This shelf on a gantry carriage carries the travel drive and blower. Datum: carriage centre, rear face of its upright plate; x right, y back, in mm. It is welded to the plate between x = -270 and 270. The drive's axis is upright at (-405, 291). Its 102 mm pinion passes down through the shelf and pushes with 3.9 kN. Its 200 x 140 flange takes M10 screws at (±85, ±55) and 12 mm dowels at (±85, 0) from the axis. Further stations: 42 kg blower (-700, 635), M8 at (±100, ±130); control box (-725, 310), M6 at (±95, ±60); cable passage 50 x 114 at (-1060, 715); lubricator (-545, 365) and earth screw (-930, 769), both M8. Left of x = -300, keep the first 105 mm behind the plate free: a guide block's steel saddle stands there at the shelf's height. Box ribs welded on top take bending and twist. Twelve a year.

The pinion must stay square to its rack, and welding on ribs will warp any plate. So the reducer's seat comes last: a pocket of 220 x 160 mm, milled 1 mm deep after welding and stress relief.

The plate is 12 mm S235. After milling, 11 mm remains for the M10 threads, a little over one diameter. The ribs give the stiffness, so the plate itself need not be thicker.

The pinion hole is 124 mm, 11 mm clear all round, so the complete drive lowers in from above. The cable passage is cut to its full 50 x 114 mm. An opening of 130 x 190 mm lies under the blower.

The outline is laser-cut to run from the plate to the stations and leave out the corners between them. Its front edge on the left stays 125 mm behind the plate, 20 mm clear of the saddle. Threads are finished after welding, so their positions are true to the carriage; the dowel holes are reamed once the backlash is set.

The model, in FreeCAD:

```python
"""Deck. The rear face of the carriage's plate lies at y = 225, so y is 225 more than in the brief; z = 0 is the shelf's underside."""

from math import pi
import FreeCAD as App
import Part
from FreeCAD import Vector


def grid(us, vs):
    return [(u, v) for u in us for v in vs]


def corners(u, v):
    return grid((u, -u), (v, -v))


def around(point, pattern):
    return [(point[0] + u, point[1] + v) for u, v in pattern]


SKIM = 1
LUG = (18, 20, 2)
TOOTH = 10
TEETH = 30
RACK = 29
MODULE = TOOTH / pi
PINION_R = MODULE * TEETH / 2
RACK_LINE = RACK - MODULE
RACK_BACK_Y = 590
X_CHAIN = (130, 60)
X_CHAIN_Y = 940
CHAIN_WALL = 8
CHAIN_LID = 5
RISE_X = -1060  # where the cables rise through the deck
X_LANES = {"air": (16, -29, -10), "bus": (10, -32, 10), "lift power": (18, -10, -10), "lift encoder": (9, -5, 10), "travel power": (14, 8, -10), "travel encoder": (9, 10, 10),
           "blower": (12, 24, -10), "earth": (7, 36, 6), "safety": (9, -19, 10)}  # diameter, place across the chain, place toward the inside of its bend
CAR_Y = 205
CAR_T = 20
CAR_BACK = CAR_Y + CAR_T
WAIST = 270
DECK_T = 12
DECK = [(WAIST, CAR_BACK), (WAIST, 330), (-40, 540), (-110, 720), (-460, 1040), (RISE_X - 45, 1040), (RISE_X - 45, 860), (-980, 780), (-980, 600), (-860, 400), (-760, 350), (-WAIST - 25, 350), (-WAIST, CAR_BACK + 60), (-WAIST, CAR_BACK)]
DECK_EARTH = (-930, X_CHAIN_Y + X_LANES["earth"][1] + LUG[0])
BLOWER_AT = (-700, 860)
BLOWER_FEET = corners(100, 130)
BOX_AT = (-725, 535)
BOX_FEET = corners(95, 60)
LUBRICATOR_AT = (-545, 590)
FLANGE_SCREWS = corners(55, 85)
PINION_HOLE = 124
FLANGE_SEAT, FLANGE_DOWELS, FLANGE_DOWEL = (160, 220, 32), [(0, 85), (0, -85)], (12, 30)  # the dowels are reamed in once the backlash is set
TRAVEL_PINION = (-405, RACK_BACK_Y - RACK_LINE - PINION_R)


def holes(points, d, depth):
    """Holes that start on z = 0 and go up."""
    return [Part.makeCylinder(d / 2, depth, Vector(x, y, 0)) for x, y in points]


def rounded(shape, r):
    """The shape with its upright edges rounded."""
    return shape.makeFillet(r, [e for e in shape.Edges if e.BoundBox.ZLength > 0.5])


def outline(points, height, r=0):
    corner_points = [Vector(x, y, 0) for x, y in points]
    face = Part.Face(Part.makePolygon(corner_points + corner_points[:1]))
    shape = face.extrude(Vector(0, 0, height))
    return rounded(shape, r) if r else shape


def slab(w, h, r, z0, z1, point=(0, 0)):
    box = Part.makeBox(w, h, z1 - z0, Vector(point[0] - w / 2, point[1] - h / 2, z0))
    return rounded(box, r) if r else box


milled = True

part = outline(DECK, DECK_T, 4)
cuts = holes([TRAVEL_PINION], PINION_HOLE, DECK_T)
cuts.append(slab(130, 190, 30, 0, DECK_T, BLOWER_AT))
cuts.append(slab(X_CHAIN[1] - 2 * CHAIN_LID, X_CHAIN[0] - 2 * CHAIN_WALL, 0, 0, DECK_T, (RISE_X, X_CHAIN_Y)))
cuts += holes(around(TRAVEL_PINION, [(v, u) for u, v in FLANGE_SCREWS]), 10, DECK_T)
cuts += holes(around(BLOWER_AT, BLOWER_FEET) + [LUBRICATOR_AT, DECK_EARTH], 8, DECK_T)
cuts += holes(around(TRAVEL_PINION, [(v, u) for u, v in FLANGE_DOWELS]), FLANGE_DOWEL[0], DECK_T)
cuts += holes(around(BOX_AT, BOX_FEET), 6, DECK_T)
part = part.cut(cuts)
if milled:
    part = part.cut(slab(FLANGE_SEAT[1], FLANGE_SEAT[0], FLANGE_SEAT[2], DECK_T - SKIM, DECK_T, TRAVEL_PINION))

result = part.removeSplitter()
Part.show(result)
```
